The arm of our fork boom is a welded box, but it has to be open below near its tip so that a hand can reach a motor plug. We need something where the closed part ends, to keep the box from twisting out of shape.

The datum is the underside of the arm's top plate. The two side plates are 12.7 thick and 104.6 apart. Their lower edges are about 281 below the datum here. The closed part's bottom plate, 12.7 thick, butts against your part 224 to 237 below the datum. A pallet held out to one side twists the arm with 10 kN m. Everything is weldable structural steel. One per truck, 40 a year.

A box that opens on one side loses most of its stiffness in twist. At the change it needs a full diaphragm that passes the shear from one wall to the next. A flat rectangle welded to the top and both sides does that, with no hole to weaken it.

It is 104.6 wide, to fit between the side plates, and 273 high. That carries it past the bottom plate, which can then be welded to its face. It stops about 8 mm above the side plates' lower edges, so there is a corner for the weld.

I use 12.7 mm S355, the same thickness as the sides. The closed box is 117 wide and 250 high, measured between the middles of its walls; its top plate is 38.1 thick. The twist gives a shear stress of about 10 kN m / (2 x 117 x 250 x 12.7 mm³) = 13 MPa. The part is laser-cut and needs no machining.

The model, in FreeCAD:

```python
"""Boom rib."""

import FreeCAD as App
import Part
from FreeCAD import Vector

T13 = 12.7
T38 = 38.1
BOOM_HALF = 65
BOOM_INSIDE = BOOM_HALF - T13
ARM_Z = (245, 580)


def make_boom_rib():
    """Closes the arm's box behind the swivel gearmotor and its plug, so that a load at the side does not twist it.

    Drawn lying flat: x runs across the arm, and y is the height above the floor with the fork boom 30 above its lowest position. The top plate's underside is at y = 541.9.
    """
    y0, y1 = ARM_Z[0] + 24, ARM_Z[1] - T38
    return Part.makeBox(2 * BOOM_INSIDE, y1 - y0, T13, Vector(-BOOM_INSIDE, y0, 0))


result = make_boom_rib()
Part.show(result)
```
